Partway down the gear train of an RC servo, this wheel is driven at a low level and must turn a steel pinion at a high one, with a fixed boss in between. Take heights from the wheel's underside. The driving pinion has 16 teeth of module 0.4, 20 degrees, shift +0.4, and stands 14 mm away from -0.4 to 3.5 mm. The reduction is 3.375:1. The boss, 9.2 mm in diameter on the wheel's axis, rises to 5.8 mm, and its bush and washer reach 6.4 mm. The driven pinion's collar, 4.54 mm in diameter at most, spans 6.4 to 9.8 mm. Another gear of 11.1 mm diameter turns 14 mm away from 3.8 to 10.2 mm. Stall torque is 0.73 N m, in grease. The factory needs 20,000 a year.

The boss stands where a flat wheel would have its hub, so this one is a bell: teeth at the bottom, a hollow hub over the boss and a small bore at the top. The ratio gives 54 teeth, 22 mm over the tips and 3.4 mm wide.

The hub is 15 mm outside, which clears the neighbouring gear by about 1 mm. Its 11.6 mm hollow clears the boss by 1.2 mm a side and leaves a 1.7 mm wall.

At stall the teeth carry 730 / 10.8 = 68 N. Phosphor bronze takes that at about 800 MPa of flank pressure. This is close to the 850 MPa or so where it starts to flow, so wear needs a test. The piece is turned and hobbed.

The top bore is 4.5 mm and 3.4 mm long, pressed on the collar with up to 0.04 mm of interference.

The model, in FreeCAD:

```python
"""Gear 2 wheel. A bell: the hollow hub covers the deck's raised boss and lifts the pinion to the top level."""

import math
import FreeCAD as App
import Part
from FreeCAD import Vector

LEAD_IN = 0.3
PRESSURE_ANGLE, SHIFT = 20, 0.4
MODULE = {1: 0.3, 2: 0.4, 3: 0.5, 4: 0.7}  # by stage, from the motor on
WHEEL_SHIFT = {1: -0.5, 2: -0.5, 3: -SHIFT, 4: -SHIFT}  # the two fast wheels are cut deeper, to run free on the deck's moulded centres
WHEEL_THINNING = {1: 0.08, 2: 0, 3: 0.03, 4: 0.03}  # the two hardened wheels are not ground on their teeth, and run on moulded centres too
WHEEL_TEETH = {1: 78, 2: 54, 3: 44, 4: 36}
WHEEL_W = {1: 2, 2: 3.4, 3: 4, 4: 6}
COLLAR_BORE = {1: 5.5, 2: 4.5, 3: 7}
COLLAR_PROUD = 0.2  # gear 1 runs on its steel collar, with the wheel clear of the bush
COLLAR_L = {1: WHEEL_W[1] + COLLAR_PROUD, 2: 3.4, 3: WHEEL_W[3]}
BELL_D, BELL_BORE, BELL_H = 15, 11.6, 9.8  # hub of gear 2
EDGE = 0.15  # broken edges of small turned pieces


def polar(radius, degrees):
    return Vector(radius * math.cos(math.radians(degrees)), radius * math.sin(math.radians(degrees)), 0)


def turned(profile):
    """A round piece about Z from the (radius, z) points of its half section."""
    points = [Vector(r, 0, z) for r, z in profile]
    section = Part.Face(Part.makePolygon(points + points[:1]))
    return section.revolve(Vector(0, 0, 0), Vector(0, 0, 1), 360)


def tip_diameter(module, teeth, shift):
    return module * (teeth + 2 + 2 * shift)


def gear_outline(stage, teeth, shift, thinning):
    """Involute teeth with round roots; the first tooth points along +X."""
    module, alpha = MODULE[stage], math.radians(PRESSURE_ANGLE)
    pitch, tip = module * teeth / 2, tip_diameter(module, teeth, shift) / 2
    base, root = pitch * math.cos(alpha), tip - 2.25 * module
    foot = root + 0.25 * module
    thickness = module * (math.pi / 2 + 2 * shift * math.tan(alpha)) - thinning

    def half_angle(radius):
        roll = math.acos(min(base / radius, 1))
        return math.degrees(thickness / (2 * pitch) + math.tan(alpha) - alpha - math.tan(roll) + roll)

    radii = [foot + (tip - foot) * k / 5 for k in range(6)]
    step = 360 / teeth
    rising_points = [polar(r, -half_angle(r)) for r in radii]
    falling_points = [polar(r, half_angle(r)) for r in reversed(radii)]
    rising, falling = Part.BSplineCurve(), Part.BSplineCurve()
    rising.interpolate(rising_points)
    falling.interpolate(falling_points)
    tooth = [
        rising.toShape(),
        Part.Arc(rising_points[-1], Vector(tip, 0, 0), falling_points[0]).toShape(),
        falling.toShape(),
        Part.Arc(falling_points[-1], polar(root, step / 2), polar(foot, step - half_angle(foot))).toShape(),
    ]
    rim = Part.Wire([edge.rotated(Vector(0, 0, 0), Vector(0, 0, 1), k * step) for k in range(teeth) for edge in tooth])
    return Part.Face(rim)


def wheel_outline(stage):
    return gear_outline(stage, WHEEL_TEETH[stage], WHEEL_SHIFT[stage], WHEEL_THINNING[stage])


def bore_profile(diameter, bottom, top, lead=EDGE):
    """A through bore with a lead-in at both mouths."""
    r = diameter / 2
    return [(0, bottom), (r + lead, bottom), (r, bottom + lead), (r, top - lead), (r + lead, top), (0, top)]


hollow = BELL_H - COLLAR_L[2]
wheel = wheel_outline(2).extrude(Vector(0, 0, WHEEL_W[2]))
wheel = wheel.fuse(turned([(0, WHEEL_W[2]), (BELL_D / 2, WHEEL_W[2]), (BELL_D / 2, BELL_H - LEAD_IN), (BELL_D / 2 - LEAD_IN, BELL_H), (0, BELL_H)])).removeSplitter()
wheel = wheel.cut(turned([(0, 0), (BELL_BORE / 2 + LEAD_IN, 0), (BELL_BORE / 2, LEAD_IN), (BELL_BORE / 2, hollow), (0, hollow)]))
wheel = wheel.cut(turned(bore_profile(COLLAR_BORE[2], hollow, BELL_H)))

result = wheel
Part.show(result)
```
